- Holds motor and gears of a robot vacuum's right drive wheel, and is the arm on which the wheel swings down 23°.
- Datum: wheel axle; x forward, y up, z outward from the motor's face.
- Axle bush 8 x 5 mm, z -3 to 2.
- Gear pins, 2 x 18 mm, at (14.7, -5.3), (29.9, -2.1), (42.8, -3.9). Gears between z 2.6 and 13.2; tip radii 12.4 (also on the axle), 9.9, 7.4.
- Motor 24.4 x 31 mm at (44.3, 6.5): pilot 6.2, two M3 holes 17 apart.
- Lid joint at z 14; three 2.2 x 6.5 mm tapping screws at (21, 13.8), (33, -15.6), (-15.6, 0).
- Pivot pin 3 mm at (53.4, -13); fixed cheek at z -4.6.
- Spring pin 2 x 18 mm at (58, 25.5), pulled rearward with 6 N.
- Upper stop: rib above the axle at y 15.2. Lower stop: a window that catches a 28 mm round about the motor, z -6.6 to -4.6.
- 37.5 N at the wheel, 22 N at this bush; 0.5 N m peak. Greased, dusty.
- 60,000 a year, plus mirrored ones.

One moulding holds every shaft, so the centre distances come from one mould. ABS keeps its size well enough for that and is light on a sprung arm.

A 2 mm floor carries the motor, and a 1.8 mm wall drawn taut round the gears rises to the joint. Over the axle its outside radius is 15 mm, which meets the upper stop.

The bush presses into a 7.91 mm seat that is closed behind, so grease stays in. Two gear pins and the spring's pin stop in blind seats; the third gear pin stops on the motor's face. Bosses 3.4 mm across rise to z 2.45 and give each gear on a pin a small thrust face with 0.15 mm of play.

A collar, 28 mm outside and 11 mm long, surrounds the motor and lands on the lower stop. Ears reach out to the spring's pin and the pivot. The pivot's boss ends 0.2 mm short of the cheek, and its hole fits closely only over a short land, so the rest can have draft.

The model, in build123d:

```python
"""Wheel case."""

import math
from build123d import *

DRAFT, SLIGHT = 1, 0.7  # degrees: on bosses and in seats; on walls and in other holes
LEAN = math.tan(math.radians(DRAFT))
LEAD_IN, LAND = 0.4, 2.8
THIN_COVE = 0.8
SMALL_BOSS = 4.8
SMALL_PILOT = 1.7
PIN_TIGHT = 1.97
PIN_LENGTHS = {"Gear": 18, "Horn": 18, "Hinge": 12, "Handle": 8, "Caster": 20}
CENTRE = [(0, 0)]


def polar(radius, angle, start=(0, 0)):
    return start[0] + radius * math.cos(math.radians(angle)), start[1] + radius * math.sin(math.radians(angle))


STAGES = ((0.6, 12, 40), (0.6, 12, 40), (0.5, 14, 38), (0.5, 14, 28))  # module, pinion, wheel; from the axle back
CASE_FLOOR, CASE_TOP, LID_TOP, CASE_WALL = 2, 14, 16, 1.8
END_PLAY = 0.15
GEAR_FOOT = 2.6
THRUST_BOSS = 3.4
BUSH_TIGHT = 7.91
BUSH_L = 5
BUSH_BOSS = 11.4
PIN_FOOT, PIN_BOSS = LID_TOP - PIN_LENGTHS["Gear"], 6.4


def train(bearings):
    """Centre and tooth angle of each shaft, from the axle back to the motor."""
    shafts = [((0, 0), 0)]
    for (module, pinion, wheel), bearing in zip(STAGES, bearings):
        at, angle = shafts[-1]
        shafts.append((polar(module * (pinion + wheel) / 2, bearing, at), bearing + 180 + 180 / pinion - (angle - bearing) * wheel / pinion))
    return shafts


WHEEL_TRAIN = train((-20, 12, -8, 82))
WHEEL_MOTOR_AT = WHEEL_TRAIN[-1][0]
WHEEL_ROOMS = (13.2, 13.2, 10.8, 8.3, 12.2)
WHEEL_CASE_SCREWS = ((21, 13.8), (33, -15.6), (-15.6, 0))
WHEEL_MOTOR_D = 24.4
WHEEL_MOTOR_HOLES = [polar(8.5, angle, WHEEL_MOTOR_AT) for angle in (-8, 172)]
MOTOR_PILOT = 6.2
PIVOT = (53.4, -13)
PIVOT_D = 3
PIVOT_BOSS = 7.6
HORN = (58, 25.5)
HORN_D = 6.4
COLLAR_D, COLLAR_L = 28, 11
COVER_IN = -6.6
COVER_SIDE = 2


def disc(d, at=(0, 0)):
    with BuildSketch(mode=Mode.PRIVATE) as sketch:
        with Locations(at):
            Circle(d / 2)
    return sketch.face()


def closed(edges):
    face = Face(Wire(edges))
    return face if face.normal_at().Z > 0 else -face


def merged(first, *others):
    return first.fuse(*others).clean().face()


def belt(*circles):
    """The outline drawn taut round circles (centre, radius)."""
    reach = lambda c, a: c[0][0] * math.cos(math.radians(a)) + c[0][1] * math.sin(math.radians(a)) + c[1]
    outer = [max(circles, key=lambda c: reach(c, a + 0.3)) for a in range(360)]
    ring = [c for c, before in zip(outer, outer[-1:] + outer) if c != before]
    normals = []
    for (a, ra), (b, rb) in zip(ring, ring[1:] + ring[:1]):
        normals.append(math.degrees(math.atan2(b[1] - a[1], b[0] - a[0]) - math.acos((ra - rb) / math.dist(a, b))))
    edges = []
    for k, (at, r) in enumerate(ring):
        start, (following, rf) = normals[k - 1], ring[(k + 1) % len(ring)]
        sweep = (normals[k] - start) % 360
        edges.append(Edge.make_three_point_arc(*(polar(r, start + sweep * t, at) for t in (0, 0.5, 1))))
        edges.append(Edge.make_line(polar(r, normals[k], at), polar(rf, normals[k], following)))
    return closed(edges)


def drafted(outline, z0, z1, draft=DRAFT):
    """The outline at z0, drawn to z1 and narrowing on the way; a negative draft widens it."""
    solid = Solid.extrude(Pos(0, 0, z0) * outline.face(), (0, 0, z1 - z0))
    sides = [face for face in solid.faces() if abs(face.normal_at().Z) < 0.5]
    return solid.draft(sides, Plane((0, 0, z0), z_dir=(0, 0, z1 - z0)), draft) if draft else solid


def cones(points, d, z0, z1, draft=DRAFT):
    return [drafted(disc(d, at), z0, z1, draft) for at in points]


def spun(*profile):
    """A profile of (radius, z) turned about the z axis."""
    return Solid.revolve(Face(Wire.make_polygon([(r, 0, z) for r, z in profile])), 360, Axis.Z)


def softened(solid, radius, end=-1):
    """The solid with the rim of its top (-1) or bottom (0) rounded."""
    return solid.fillet(radius, solid.faces().sort_by(Axis.Z)[end].edges())


def prism(outlines, z0, z1, draft=DRAFT, mode=Mode.ADD):
    add([drafted(outline, z0, z1, draft) for outline in (outlines if isinstance(outlines, list) else outlines.faces())], mode=mode)


def post(points, d, z0, z1, draft=DRAFT):
    add(cones(points, d, z0, z1, draft))


def bore(points, d, z0, z1, lead=0):
    """Straight holes from z0 to z1, with a lead-in at z0."""
    r, way = d / 2, math.copysign(1, z1 - z0)
    mouth = [(r + lead, z0), (r, z0 + way * lead)] if lead else [(r, z0)]
    add([Pos(*at) * spun((0, z0), *mouth, (r, z1), (0, z1)) for at in points], mode=Mode.SUBTRACT)


def pilot(points, d, mouth, end):
    """Drafted holes for tapping screws, d across where the thread bites."""
    way, slope = math.copysign(1, end - mouth), math.tan(math.radians(SLIGHT))
    r = lambda depth: d / 2 + (4 - depth) * slope
    hole = spun((0, mouth), (r(0) + LEAD_IN, mouth), (r(LEAD_IN), mouth + way * LEAD_IN), (r(abs(end - mouth)), end), (0, end))
    add([Pos(*at) * hole for at in points], mode=Mode.SUBTRACT)


def seat(points, d, floor, mouth):
    """Bores that are straight for a short land at the floor, and open from there to the mouth."""
    land = floor + math.copysign(LAND, mouth - floor)
    flare = max(abs(mouth - land) * LEAN, LEAD_IN / 2)
    hole = spun((0, floor), (d / 2, floor), (d / 2, land), (d / 2 + flare, mouth), (0, mouth))
    add([Pos(*at) * hole for at in points], mode=Mode.SUBTRACT)


def cut(solids):
    add(solids, mode=Mode.SUBTRACT)


def inside_corners(solid, z=None):
    """The edges at which two faces meet in a sharp hollow: all, or those that lie level at z."""
    normals = {}
    for face in solid.faces():
        for edge in face.edges():
            if z is None or all(abs((edge @ t).Z - z) < 0.01 for t in (0, 0.5, 1)):
                normals.setdefault(edge, []).append(face.normal_at(edge @ 0.5))
    return [edge for edge, pair in normals.items() if pair[0].cross(pair[-1]).dot(edge % 0.5) < -0.6]


def gear_room(shafts, rooms, grow=0):
    return belt(*((at, r + grow) for (at, _), r in zip(shafts, rooms)))


def pin_seats(points, mouth=CASE_FLOOR):
    """Blind seats in the floor of a case, which stop their pins."""
    post(points, PIN_BOSS, 0, PIN_FOOT - 1.2)
    bore(points, PIN_TIGHT, mouth, PIN_FOOT, 0.3)


def gear_case(shafts, rooms, screws, motor_holes, motor_screw, ears=()):
    """Floor and wall round a gear train, with the seats of its shafts and the holes for its screws."""
    lugs = [disc(SMALL_BOSS, at) for at in screws]
    prism(merged(gear_room(shafts, rooms, CASE_WALL), *lugs), CASE_FLOOR, 0, 0)
    prism(merged(gear_room(shafts, rooms, CASE_WALL), *lugs) - gear_room(shafts, rooms).cut(*lugs), CASE_FLOOR, CASE_TOP, SLIGHT)
    fillet(inside_corners(solid(), CASE_FLOOR), THIN_COVE)
    prism(merged(gear_room(shafts, rooms, CASE_WALL), *lugs, *ears), CASE_FLOOR, 0, 0)
    post(CENTRE, BUSH_BOSS, 0, CASE_FLOOR - BUSH_L - 1)
    seat(CENTRE, BUSH_TIGHT, CASE_FLOOR - BUSH_L, CASE_FLOOR)
    pins, thrust = [at for at, _ in shafts[1:-1]], GEAR_FOOT - END_PLAY
    post(pins, THRUST_BOSS, thrust, CASE_FLOOR, -DRAFT)
    pin_seats(pins[:-1], thrust)
    bore(pins[-1:], PIN_TIGHT, thrust, 0, 0.3)  # this pin stops on the motor's face
    bore([shafts[-1][0]], MOTOR_PILOT + 0.1, 0, CASE_FLOOR)
    bore(motor_holes, motor_screw + 0.3, 0, CASE_FLOOR)
    pilot(screws, SMALL_PILOT, CASE_TOP, CASE_FLOOR)


def arm_ears():
    return [belt((WHEEL_MOTOR_AT, 10), (HORN, HORN_D / 2)), belt((WHEEL_TRAIN[3][0], 8), (WHEEL_MOTOR_AT, 12), (PIVOT, PIVOT_BOSS / 2))]


with BuildPart() as part:
    gear_case(WHEEL_TRAIN, WHEEL_ROOMS, WHEEL_CASE_SCREWS, WHEEL_MOTOR_HOLES, 3, arm_ears())
    motor_room = softened(drafted(disc(WHEEL_MOTOR_D + 0.3, WHEEL_MOTOR_AT), 0, -COLLAR_L, -SLIGHT), THIN_COVE)
    add(drafted(disc(COLLAR_D, WHEEL_MOTOR_AT), 0, -COLLAR_L, SLIGHT) - motor_room)
    prism(belt((PIVOT, PIVOT_BOSS / 2), (polar(4.4, 140, PIVOT), 0.8)), CASE_FLOOR, CASE_TOP, SLIGHT)
    post([PIVOT], PIVOT_BOSS, 0, COVER_IN + COVER_SIDE + 0.2)
    seat([PIVOT], PIVOT_D + 0.15, 0, COVER_IN)
    cut(cones([PIVOT], PIVOT_D + 0.3, 0, CASE_TOP, -SLIGHT))
    pin_seats([HORN])

result = part.part
```
